A long toothed belt runs along the right side of a robot's forearm, close to the weld, and needs a cover that the operator can take off to change it.

Datum: the wrist's bend axis on the forearm's machined side face; x forward, z up. The belt joins a pulley on the axis to one at (-228.5, 74). Pulleys and shafts stand up to 13 mm out of the face. The face runs from x = -343 to a 62 mm radius round the axis. Its top edge is level at z = 110 as far forward as x = -259, then curves down to that radius. Its lower edge is level at z = 11 as far forward as x = -284, then sinks toward the same radius.

M3 threads: (-338, 28), (-338.5, 88), (-154, -5) and (56, 0). The forearm is aluminium and warms by 30 °C in use. The cover should stand out as little as it can, since the arm reaches into frames. 600 a year.

Sparks rule out ordinary plastics, so it is flame-retardant PC-ABS, moulded with 3 mm walls to the outline of the forearm's side.

It stands out 18 mm. That leaves 15 mm inside, 2 more than the longest shaft. A 10 mm bevel runs round the outer edge, so the arm slides past a frame instead of hooking on it.

The cover is about 405 mm long, and plastic grows more than aluminium. Over the 394 mm between the end screws, 30 °C makes a difference of about 47 × 10⁻⁶ × 30 × 394 = 0.6 mm, and moulding shrinkage varies too. So the two rear screws have round holes and fix the cover, while the two forward ones have slots with 1.6 mm of travel.

All four M3 heads sit in grooves on 4 mm floors, below the outer face and open to a straight key.

CAD program (CadQuery, mm):

```python
"""Right belt cover. It lies on z = 0, the forearm's side face, with x forward, y up and z outward; the wrist's bend axis is at x = 369, y = 0."""

import math
import cadquery as cq

FORE_LENGTH = 612  # from the elbow's axis to the wrist's bend axis
DRAFT = 1.2
SLOPE = math.tan(math.radians(DRAFT))
LEAD = 0.5
SKIN, COVER_FLOOR = 3, 4  # mouldings: wall, and what lies under a screw's head
COVE = SKIN / 2
SCREW_SLOT = 1.6  # the travel of a long cover's far screws in their slots
CLEAR = 3.4
HEAD = 5.5  # ISO 4762, M3
FORE_X = 243
PIVOT = FORE_LENGTH - FORE_X
BOSS_R = 62
BEAM_REAR = 24
BEAM_HALF = 96
BEAM_TOP = [(BEAM_REAR, 112), (110, 112), (PIVOT - 8, 56)]
BEAM_UNDER = [(BEAM_REAR, 9), (85, 9), (180, -5), (PIVOT - 30, -48)]
BELT_COVER_DEPTH = 18
BELT_COVER_BEVEL = 10


def polar(r, angle, about=(0, 0)):
    return about[0] + r * math.cos(math.radians(angle)), about[1] + r * math.sin(math.radians(angle))


def hull(circles, inset=0):
    """The band laid round circles (u, v, r), listed anticlockwise."""
    circles, touches, edges = [(u, v, r - inset) for u, v, r in circles], [], []
    for (u0, v0, r0), (u1, v1, r1) in zip(circles, circles[1:] + circles[:1]):
        angle = math.degrees(math.atan2(v1 - v0, u1 - u0) - math.acos((r0 - r1) / math.hypot(u1 - u0, v1 - v0)))
        touches.append((cq.Vector(*polar(r0, angle, (u0, v0))), cq.Vector(*polar(r1, angle, (u1, v1)))))
    for (a, b), (c, _) in zip(touches, touches[1:] + touches[:1]):
        edges += [cq.Edge.makeLine(a, b), cq.Edge.makeTangentArc(b, (b - a).normalized(), c)]
    return cq.Wire.assembleEdges(edges)


def shrunk(outline, by):
    """An outline (a wire, or circles for hull) moved inward."""
    if isinstance(outline, cq.Wire):
        return outline.offset2D(-by, "intersection")[0]
    return hull(outline, by)


def drawn(outline, z, depth, draft=DRAFT, inset=0):
    """An outline drawn up from a level by depth, narrowing by the draft."""
    near, far = (shrunk(outline, inset + by) for by in (0, depth * math.tan(math.radians(draft))))
    return cq.Solid.makeLoft(
        [near.moved(cq.Location((0, 0, z))), far.moved(cq.Location((0, 0, z + depth)))], True
    )


# place, and the way in which the groove opens
BELT_COVER_SCREWS = [(BEAM_REAR + 7, 28, 180), (BEAM_REAR + 6.5, 88, 180), (215, -5, 256), (PIVOT + BOSS_R - 6, 0, 0)]


def arc_centre(start, normal, end):
    """The centre of the arc from start to end whose radius at start lies along normal."""
    chord = end - start
    return start + normal * (chord.dot(chord) / (2 * chord.dot(normal)))


def blend(centre, r, boss_r, fillet, side):
    """Where a fillet touches an arc of the beam and the boss; side is 1 to the left of the way from centre to boss."""
    boss = cq.Vector(PIVOT, 0)
    way = boss - centre
    d, way = way.Length, way.normalized()
    along = (d**2 + (r + fillet) ** 2 - (boss_r + fillet) ** 2) / (2 * d)
    across = side * math.sqrt((r + fillet) ** 2 - along**2)
    middle = centre + way * along + cq.Vector(-way.y, way.x) * across
    on_beam = centre + (middle - centre) * (r / (r + fillet))
    on_boss = boss + (middle - boss) * (boss_r / (boss_r + fillet))
    return (on_beam.x, on_beam.y), (on_boss.x, on_boss.y)


def beam_outline():
    boss_r, corner = BOSS_R + 2, 16
    top, top_end = (cq.Vector(*p) for p in BEAM_TOP[1:])
    under, bend, under_end = (cq.Vector(*p) for p in BEAM_UNDER[1:])

    top_centre = arc_centre(top, cq.Vector(0, -1), top_end)
    bend_centre = arc_centre(under, cq.Vector(0, -1), bend)
    under_centre = arc_centre(bend, (bend - bend_centre).normalized(), under_end)
    top_beam, top_boss = blend(top_centre, (top - top_centre).Length, boss_r, 8, 1)
    under_beam, under_boss = blend(under_centre, (bend - under_centre).Length, boss_r, 8, -1)

    return (
        cq.Workplane("XY")
        .moveTo(BEAM_REAR + corner, BEAM_UNDER[0][1])
        .lineTo(*BEAM_UNDER[1])
        .tangentArcPoint(BEAM_UNDER[2], relative=False)
        .tangentArcPoint(under_beam, relative=False)
        .tangentArcPoint(under_boss, relative=False)
        .threePointArc((PIVOT + boss_r, 0), top_boss)
        .tangentArcPoint(top_beam, relative=False)
        .tangentArcPoint(BEAM_TOP[1], relative=False)
        .lineTo(BEAM_REAR + corner, BEAM_TOP[0][1])
        .tangentArcPoint((BEAM_REAR, BEAM_TOP[0][1] - corner), relative=False)
        .lineTo(BEAM_REAR, BEAM_UNDER[0][1] + corner)
        .tangentArcPoint((BEAM_REAR + corner, BEAM_UNDER[0][1]), relative=False)
        .close()
        .val()
    )


def coved(room, r):
    """Rounds the creases of a cover's room, over its seat."""
    body = room.val()
    creases = []
    for edge in body.Edges():
        sides = edge.ancestors(body, "Face").Faces()
        if len(sides) == 2 and edge.BoundingBox().zmax > LEAD:
            middle = edge.positionAt(0.5)
            bend = sides[0].normalAt(middle).getAngle(sides[1].normalAt(middle))
            if math.degrees(bend) > 15:
                creases.append(edge)
    return room.newObject(creases).fillet(r) if creases else room


def grooves(grow=0, floor=COVER_FLOOR, flare=1):
    r, depth = HEAD / 2 + 0.8 + grow, BELT_COVER_DEPTH + 2
    return cq.Workplane("XY").newObject(
        [
            drawn([(u, v, r), (*polar(18, angle, (u, v)), r + flare)], floor, depth, -DRAFT)
            for u, v, angle in BELT_COVER_SCREWS
        ]
    )


def holes():
    places = [(u, v) for u, v, _ in BELT_COVER_SCREWS]
    return (
        cq.Workplane("XY", origin=(0, 0, -1))
        .pushPoints(places[:2])
        .circle(CLEAR / 2)
        .extrude(COVER_FLOOR + 2)
        .pushPoints(places[2:])
        .slot2D(CLEAR + SCREW_SLOT, CLEAR)
        .extrude(COVER_FLOOR + 2)
    )


def hollow(room):
    """The room, less the bosses behind the grooves, with its corners rounded."""
    return coved(coved(room, SKIN).cut(grooves(SKIN - 0.5, -2, flare=4)), COVE)


def tray(outline, depth, edge, inset, draft=DRAFT):
    """The outside and the room of a flat-topped cover with a bevelled edge."""
    bodies = []
    for wall in (0, SKIN):
        body = drawn(outline, -wall, depth, draft, inset + wall - wall * math.tan(math.radians(draft)))
        bodies.append(
            cq.Workplane(obj=body).faces(">Z").edges().chamfer(edge - wall * (2 - math.sqrt(2)))
        )
    return bodies


outer, room = tray(beam_outline(), BELT_COVER_DEPTH, BELT_COVER_BEVEL, BEAM_HALF * SLOPE, 2)

result = outer.cut(hollow(room)).cut(grooves()).cut(holes())
```
